- Houses a welding robot's elbow and forearm-roll drives. Each kilogram on the elbow axis costs the shoulder 5.8 N m.
- Datum: elbow axis on the forearm's centre plane; x forward, y to the far side, z up.
- Elbow reducer at y -53: 113 mm pilot, 16 M5 on a 123 circle; peak 612 N m. Its motor at y 30: 70 pilot, four M6 on a 90 circle.
- Roll cartridge along z 115, from the front at x 188: 90 pilot, up to 89 behind it, eight M4 on a 99 circle, 5 mm dowel. A 60 mm square motor follows.
- Feeder, 8 kg: M6 at x 62 and 144, y ±33, z 187.
- Junction box at (143, 62, 135): two M4, 34 apart upright; flat cables pass inward.
- Near side: cable bracket, two M5 at x 153 and 167, y -54, z 84; plate, two M4 at x 86 and 120, y -44, z 171.
- 6 mm pins set both axes to zero: one along y at x -15.1, z -85.7, into the lower arm; one along x at y 0, z 54, into the forearm.
- The lower arm's strikers, 30 wide at radius 93, 83 and 117 degrees below its forward line, stop travel beyond 70 down and 200 up; 17 kN.
- 300 a year.

Mass here loads the shoulder, and two bores cross at different heights inside one shell. That suits a cored sand casting in A356, machined at the joints with 2.5 mm of stock.

One core makes the roll drive's barrel, 94 mm across, which takes the cartridge and motor and stays open at the back. A second makes the gear room on the elbow axis, between the reducer's 113 mm bore and the motor's 70 mm bore. A tapering web joins the two.

The nose is bored to 90 mm for a depth of 24, right into the cored room, so no cast skin stands in the cartridge's way. About 10 mm of metal is left round the bore, with the M4 threads near its middle.

At the elbow reducer, 612 N m over 16 screws at 61.5 mm radius is 620 N each, carried by friction. One cast lug meets a striker at each end of travel. Raised pads carry feeder and junction box, with a 50 × 22 mm hatch for the cables.

The part in CadQuery (millimetres):

```python
"""Elbow."""

import math
import cadquery as cq

ELBOW_RISE = 115
J3_RANGE = (-200, 70)
OVERTRAVEL = 1.5


def top(z, x=0, y=0):
    return cq.Plane((x, y, z), (1, 0, 0), (0, 0, 1))


def near(y, x=0, z=0):
    return cq.Plane((x, y, z), (1, 0, 0), (0, -1, 0))


def far(y, x=0, z=0):
    return cq.Plane((x, y, z), (1, 0, 0), (0, 1, 0))


def front(x, y=0, z=0):
    return cq.Plane((x, y, z), (0, 1, 0), (1, 0, 0))


def polar(r, angle):
    return r * math.cos(math.radians(angle)), r * math.sin(math.radians(angle))


def circle_of(count, across):
    """A screw circle that straddles the axes."""
    return [polar(across / 2, 360 * (k + 0.5) / count) for k in range(count)]


PITCH = {3: 0.5, 4: 0.7, 5: 0.8, 6: 1, 8: 1.25, 10: 1.5, 12: 1.5}  # M12 is fine, for glands and fittings
TAP_DRILL = {3: 2.5, 4: 3.3, 5: 4.2, 6: 5, 8: 6.8, 10: 8.5, 12: 10.5}
LEAD = 0.5  # lead-in chamfer
RING_LEAD, RING_ANGLE = 2, 20  # lead-in where an O-ring enters, to ISO 3601-2
DOWEL = 5
ZERO_PIN = 6
STOCK = 2.5  # machining stock on castings
POINT = 140  # drill point


class Holes:
    """Equal holes that go in against the face's normal."""

    def __init__(self, face, spots, d, depth, tapped=False, through=True):
        self.face, self.spots, self.d, self.depth = face, spots, d, depth
        self.tapped, self.through = tapped, through

    @property
    def drill(self):
        return TAP_DRILL[self.d] if self.tapped else self.d

    @property
    def drilled(self):
        """How far the drill's full diameter goes."""
        return self.depth + (0.5 if self.through else 3 * PITCH[self.d] if self.tapped else 0)


def tapped(face, spots, m, depth, through=False):
    return Holes(face, spots, m, depth, True, through)


def reamed(face, spots, d, depth, through=False):
    return Holes(face, spots, d, depth, through=through)


class Bore:
    """A seat with a lead-in, sunk from the face."""

    def __init__(self, face, d, depth, ringed=False):
        self.face, self.d, self.depth, self.ringed = face, d, depth, ringed

    @property
    def lead(self):
        """Width and depth of the lead-in."""
        return (RING_LEAD * math.tan(math.radians(RING_ANGLE)), RING_LEAD) if self.ringed else (LEAD, LEAD)


SERVO_80_PILOT, SERVO_80_CIRCLE = 70, 90
CYCLOID_25_PILOT, CYCLOID_25_FLANGE, CYCLOID_25_CASE_CIRCLE = 113, 39, 123
ARM_FACE = -92  # the elbow reducer's output face, on the lower arm
J3_STRIKER_R, J3_STRIKER_HALF = 93, 15  # the lug's radius from the joint, and half the width of lug and saddle
STRIKER_LONG = 26
J3_STRIKERS_AT = (-83, -117)
LUG_TOP = ARM_FACE + 4
LUG_DRAFT = 1.2
LUG_LEAN = 1.4
J3_ZERO = polar(87, -100)  # from the elbow's axis
KNUCKLE_R, KNUCKLE_NEAR, KNUCKLE_FAR = 77, ARM_FACE + CYCLOID_25_FLANGE, 30
KNUCKLE_CLEAR, KNUCKLE_PAD = 79, 64
HOOD = [(-85, 8, 165, -48, 48, 2.6, 0), (-20, 30, 172, -56, 56, 2.5, 0), (50, 50, 176, -60, 60, 2.3, 0), (120, 54, 176, -60, 60, 2.1, 0), (185, 55, 175, -59, 59, 2, 0)]
HOOD_SIDE = [(-82, 0), (92, 0), (180, 190), (64, 190), (-30, 96, 150), (-72, 36, 30)]
WEB = [(10, -66, 120, -40, 40, 3.2, 0), (60, -44, 120, -40, 40, 3.2, 0), (108, 6, 120, -38, 38, 3, 0), (150, 42, 120, -32, 32, 2.6, 0), (182, 66, 120, -20, 20, 2.2, 0)]
NOSE_R, NOSE_FACE, BARREL_ROOM = 55, 188, 47
POST_X, POST_TOP, SADDLE_HALF = (62, 144), 72, 44
TIE_SEAT = near(-54, 160, 80)
TIE_PAD, TAG_PAD, JUNCTION_PAD = (-19, 19, -20, 17, 6), (-62, 62, -9, 30, 6), (-38, 38, -30, 30, 6)
JUNCTION_SEAT, JUNCTION_HATCH, HATCH_DEEP = far(62, 143, ELBOW_RISE + 20), (50, 22), 30
J3_PILOT = Bore(near(KNUCKLE_NEAR), CYCLOID_25_PILOT, 27, ringed=True)
J3_CASE_TAPS = tapped(J3_PILOT.face, circle_of(16, CYCLOID_25_CASE_CIRCLE), 5, 13)
J3_MOTOR_PILOT = Bore(far(KNUCKLE_FAR), SERVO_80_PILOT, 8, ringed=True)
J3_MOTOR_TAPS = tapped(J3_MOTOR_PILOT.face, circle_of(4, SERVO_80_CIRCLE), 6, 14)
J3_FILL = tapped(J3_MOTOR_PILOT.face, [(-46.5, 0)], 10, 21, True)
WEB_DRAINS = Holes(near(-42), [(110, 34), (124, 50)], 8, 84)  # they take the fixture's screws too
ZERO_HOLE = reamed(near(-32), [J3_ZERO], ZERO_PIN, 40, True)  # it takes the fixture's third screw too
J4_ZERO, J4_LUG_END, J4_LUG_HALF = 61, 68, 8  # from the roll axis: radii of the zero pin's hole and of its lug's end; then half the lug's width
ELBOW_J4_ZERO = reamed(front(NOSE_FACE - 2, 0, ELBOW_RISE), [(0, -J4_ZERO)], ZERO_PIN, 12, True)
NOSE_PILOT = Bore(front(NOSE_FACE, 0, ELBOW_RISE), 90, 24)  # it runs out into the barrel's cored room
NOSE_TAPS = tapped(NOSE_PILOT.face, circle_of(8, 99), 4, 10.5)
NOSE_DOWEL = reamed(NOSE_PILOT.face, [(-49.5, 0)], DOWEL, 9)
POST_TAPS = tapped(top(ELBOW_RISE + POST_TOP), [(x, y) for x in POST_X for y in (-33, 33)], 6, 12.5)
TAG_SPOTS = [(-17, 0), (17, 0)]
TAG_TAPS = tapped(near(-SADDLE_HALF, 103, ELBOW_RISE + 56), TAG_SPOTS, 4, 9)
TIE_TAPS = tapped(TIE_SEAT, [(-7, 4), (7, 4)], 5, 12)
JUNCTION_TAPS = tapped(JUNCTION_SEAT, [(0, -17), (0, 17)], 4, 8.5)


def shape(*corners):
    """A sketch through corners (u, v), or (u, v, radius) where they are rounded."""
    s = cq.Sketch().polygon([c[:2] for c in (*corners, corners[0])])
    for u, v, r in (c for c in corners if len(c) == 3):
        s = s.vertices(cq.selectors.NearestToPointSelector((u, v, 0))).fillet(r).reset()
    return s


def oblong(u0, u1, v0, v1, r=0):
    return shape(*[(u, v, r) if r else (u, v) for u, v in ((u0, v0), (u1, v0), (u1, v1), (u0, v1))])


def teardrop(a, ra, b, rb):
    """Two circles and their common tangents."""
    way = math.degrees(math.atan2(b[1] - a[1], b[0] - a[0]))
    turn = math.degrees(math.acos((ra - rb) / math.dist(a, b)))

    def rim(centre, r, angle):
        u, v = polar(r, way + angle)
        return centre[0] + u, centre[1] + v

    return (
        cq.Sketch()
        .arc(rim(a, ra, turn), rim(a, ra, 180), rim(a, ra, -turn))
        .segment(rim(a, ra, -turn), rim(b, rb, -turn))
        .arc(rim(b, rb, -turn), rim(b, rb, 0), rim(b, rb, turn))
        .segment(rim(b, rb, turn), rim(a, ra, turn))
        .assemble()
    )


def raised(face, sketch, height, taper=0):
    """Extrudes a sketch from a face; a negative height goes into it."""
    return cq.Workplane(face).placeSketch(sketch).extrude(height, taper=taper)


def spun(face, *profile):
    """Revolves a profile of (radius, height) about the face's normal."""
    side = cq.Plane(face.origin, face.xDir, face.yDir * -1)
    return cq.Workplane(side).placeSketch(shape(*profile)).revolve(360, (0, 0), (0, 1))


def drafted(sketch, y0, y1, taper=1.5, edge=0):
    """A side view drawn both ways from the parting, with draft and rounded edges."""
    part = raised(near(0), sketch, -y0, taper).union(raised(near(0), sketch, -y1, taper))
    return part.faces("<Y or >Y").edges().fillet(edge) if edge else part


def bore(part, *seats):
    for s in seats:
        r, (wide, deep) = s.d / 2, s.lead
        part = part.cut(spun(s.face, (0, -s.depth), (r, -s.depth), (r, -deep), (r + wide, 0), (0, 0)))
    return part


def drill(part, *patterns):
    for h in patterns:
        tip = h.drill / 2 / math.tan(math.radians(POINT / 2))
        side = [(h.drill / 2, -h.drilled), (0, -h.drilled - tip)]
        if h.tapped:
            side = [(h.d / 2, -h.drilled), *side] if h.through else [(h.d / 2, -h.depth), (h.drill / 2, -h.depth), *side]
        cutter = cq.Workplane("XZ").polyline([(0, 0.5), (h.d / 2, 0.5), *side]).close().revolve(360, (0, 0), (0, 1)).val()
        part = part.cut(cq.Compound.makeCompound([cutter.moved(cq.Location(h.face) * cq.Location((u, v, 0))) for u, v in h.spots]))
    return part


def section(x, y0, y1, z0, z1, n, mid, slope):
    """The outline across X at x: y0 to y1 wide at height mid, z0 to z1 high. n: 2 an ellipse, 6 nearly square."""
    y, half, edges = (y0 + y1) / 2, (y1 - y0) / 2, []
    for high in (z1 - mid, z0 - mid):
        lean = min(slope * abs(high), 0.6 * half)
        turns = [k * math.pi / 400 for k in range(401)]
        rise = [abs(math.sin(t)) ** (2 / n) if 0 < k < 400 else 0 for k, t in enumerate(turns)]
        fine = [cq.Vector(x, y + (half - lean * r) * math.copysign(abs(math.cos(t)) ** (2 / n), math.cos(t)), mid + high * r) for t, r in zip(turns, rise)]
        run = [0]
        for a, b in zip(fine, fine[1:]):
            run.append(run[-1] + (b - a).Length)
        points = [fine[0]]
        for k in range(1, 12):
            s = run[-1] * k / 12
            i = sum(r <= s for r in run) - 1
            points.append(fine[i] + (fine[i + 1] - fine[i]) * ((s - run[i]) / (run[i + 1] - run[i])))
        points.append(fine[-1])
        ways = [cq.Vector(0, -lean, way * high).normalized() * (run[-1] / 12) for way in (1, -1)]
        edges.append(cq.Edge.makeSpline(points, tangents=ways, parameters=list(range(13)), scale=False))
    return cq.Wire.assembleEdges(edges)


def even(rows, count=16):
    """Rows at even steps, on curves that pass through the given ones and never overshoot them."""
    steps = [math.hypot(b[0] - a[0], max(abs(v - u) for u, v in zip(a[1:5], b[1:5]))) for a, b in zip(rows, rows[1:])]
    rates = [[(v - u) / h for u, v in zip(a, b)] for a, b, h in zip(rows, rows[1:], steps)]
    slopes = [rates[0], *([2 * p * q / (p + q) if p * q > 0 else 0 for p, q in zip(a, b)] for a, b in zip(rates, rates[1:])), rates[-1]]
    out = []
    for i in range(count):
        s, k = i * sum(steps) / (count - 1), 0
        while k < len(steps) - 1 and s > steps[k]:
            s, k = s - steps[k], k + 1
        t, h = s / steps[k], steps[k]
        out.append([(1 + 2 * t) * (1 - t) ** 2 * a + t * (1 - t) ** 2 * h * p + t * t * (3 - 2 * t) * b + t * t * (t - 1) * h * q for a, b, p, q in zip(rows[k], rows[k + 1], slopes[k], slopes[k + 1])])
    return out


def body(rows, at, draft=1.5):
    """A smooth solid along X through rows (x, y0, y1, z0, z1, n, mid)."""
    slope = math.tan(math.radians(draft))
    return cq.Workplane(obj=cq.Solid.makeLoft([section(*r, slope).moved(cq.Location(at)) for r in even(rows)]))


def stop_lug(radii, *flanks):
    """A lug's side view about its joint. Each flank lies beside a ray: the ray's angle, and how far to its left."""
    sides = []
    for angle, left in flanks:
        c, s = polar(1, angle)
        sides.append([(r * c - left * s, r * s + left * c, 3) for r in radii])
    first, second = sides
    return shape(*first, *reversed(second))


def elbow_skin():
    skin = (
        body(HOOD, near(0))
        .intersect(drafted(shape(*HOOD_SIDE), -70, 70, 4))
        .union(body(WEB, near(0)))
        .union(spun(front(0, 0, ELBOW_RISE).rotated((0, 0, 90)), (0, 90), (NOSE_R + 1.5, 90), (NOSE_R, NOSE_FACE + 6), (0, NOSE_FACE + 6)))
        # the ends along X lean 1.5 degrees from the parting
        .intersect(drafted(oblong(-120, NOSE_FACE + 3.5, -250, 250), -100, 100))
        .union(spun(far(0), (0, KNUCKLE_NEAR - STOCK), (KNUCKLE_R - 1.5, KNUCKLE_NEAR - STOCK), (KNUCKLE_R, 0), (KNUCKLE_R - 1, 12, 10), (KNUCKLE_PAD - 5, KNUCKLE_FAR + STOCK + 1), (0, KNUCKLE_FAR + STOCK + 1)))
        .cut(spun(far(KNUCKLE_FAR), (0, STOCK), (KNUCKLE_PAD - 2.5, STOCK, 2), (KNUCKLE_PAD - 1.5, 40), (0, 40)))  # room for the J3 motor
    )
    ends = [(at + end + side * OVERTRAVEL, side) for at, end, side in zip(J3_STRIKERS_AT, reversed(J3_RANGE), (1, -1))]
    for radii, inset, height in (((KNUCKLE_CLEAR + 3, J3_STRIKER_R + STRIKER_LONG / 2), -LUG_LEAN, LUG_TOP), ((KNUCKLE_R - 10, J3_STRIKER_R), 2, KNUCKLE_NEAR - STOCK + 0.5)):  # the lug, and its root
        skin = skin.union(drafted(stop_lug(radii, *[(angle, side * (J3_STRIKER_HALF + inset)) for angle, side in ends]), height, 10 + inset, LUG_DRAFT))
    (a, b), high = POST_X, ELBOW_RISE + POST_TOP + STOCK
    saddle = shape((a - 11, high - 40), (b + 11, high - 40), (b + 11, high, 3), (b - 11, high, 3), (b - 12, high - 9, 3), (a + 12, high - 9, 3), (a + 11, high, 3), (a - 11, high, 3))
    return (
        skin
        .union(drafted(oblong(NOSE_FACE - 14, NOSE_FACE - 2, ELBOW_RISE - J4_LUG_END, ELBOW_RISE - 50, 2), -J4_LUG_HALF, J4_LUG_HALF, 2))
        .union(drafted(teardrop(polar(66, -100), 16, ZERO_HOLE.spots[0], 11), -30, 6, 2, 2))
        .union(drafted(saddle, -SADDLE_HALF - 1.5, SADDLE_HALF + 1.5, 1.2))
        .union(raised(near(0, TIE_SEAT.origin.x, TIE_SEAT.origin.z), oblong(-17, 17, -14, 16, 6), STOCK - TIE_SEAT.origin.y, 1.5))
        .union(raised(far(0, JUNCTION_SEAT.origin.x, JUNCTION_SEAT.origin.z), oblong(-31, 31, -24, 24, 6), JUNCTION_SEAT.origin.y + STOCK, 1.5))
    )


def elbow_cores():
    room = NOSE_PILOT.d / 2 - STOCK
    barrel = spun(
        front(0, 0, ELBOW_RISE).rotated((0, 0, 90)),
        (0, -100), (BARREL_ROOM - 1, -96), (BARREL_ROOM, -70), (BARREL_ROOM, NOSE_FACE - 22), (room, NOSE_FACE - 15), (room, NOSE_FACE + 28), (0, NOSE_FACE + 32),
    ).union(drafted(shape((68, 14, 8), (86, 0, 8), (136, 48, 12), (136, 90), (50, 90), (50, 52, 10)), -27, 27, 3, 5))
    room, neck = J3_PILOT.d / 2 - STOCK, J3_MOTOR_PILOT.d / 2 - STOCK
    knuckle = spun(
        far(0),
        (0, KNUCKLE_NEAR - 28), (room - 2, KNUCKLE_NEAR - 28), (room, KNUCKLE_NEAR - STOCK), (room, KNUCKLE_NEAR + 23), (room + 4, KNUCKLE_NEAR + 28), (room + 3, KNUCKLE_FAR - 21, 5),
        (neck, KNUCKLE_FAR - 21), (neck, KNUCKLE_FAR + STOCK), (neck - 2, KNUCKLE_FAR + 28), (0, KNUCKLE_FAR + 28),
    )
    return barrel, knuckle


barrel, knuckle = elbow_cores()
elbow = (
    elbow_skin()
    .cut(barrel)
    .cut(knuckle)
    .cut(cq.Workplane(J3_PILOT.face).circle(KNUCKLE_CLEAR).extrude(20))
    .cut(cq.Workplane(J3_MOTOR_PILOT.face).circle(KNUCKLE_PAD).extrude(40))
    .cut(cq.Workplane(NOSE_PILOT.face).circle(1.5 * NOSE_R).extrude(10))
    .cut(raised(POST_TAPS.face, oblong(30, 180, -60, 60), 10))
    .cut(raised(TAG_TAPS.face, oblong(*TAG_PAD), 10))
    .cut(raised(TIE_SEAT, oblong(*TIE_PAD), 12))
    .cut(raised(JUNCTION_SEAT, oblong(*JUNCTION_PAD), 10))
    .cut(cq.Workplane(JUNCTION_SEAT).slot2D(*JUNCTION_HATCH).extrude(-HATCH_DEEP))
)
elbow = bore(elbow, J3_PILOT, J3_MOTOR_PILOT, NOSE_PILOT)
elbow = drill(elbow, WEB_DRAINS, ZERO_HOLE, ELBOW_J4_ZERO, J3_CASE_TAPS, J3_MOTOR_TAPS, J3_FILL, NOSE_TAPS, NOSE_DOWEL, POST_TAPS, TAG_TAPS, TIE_TAPS, JUNCTION_TAPS)

result = elbow
```
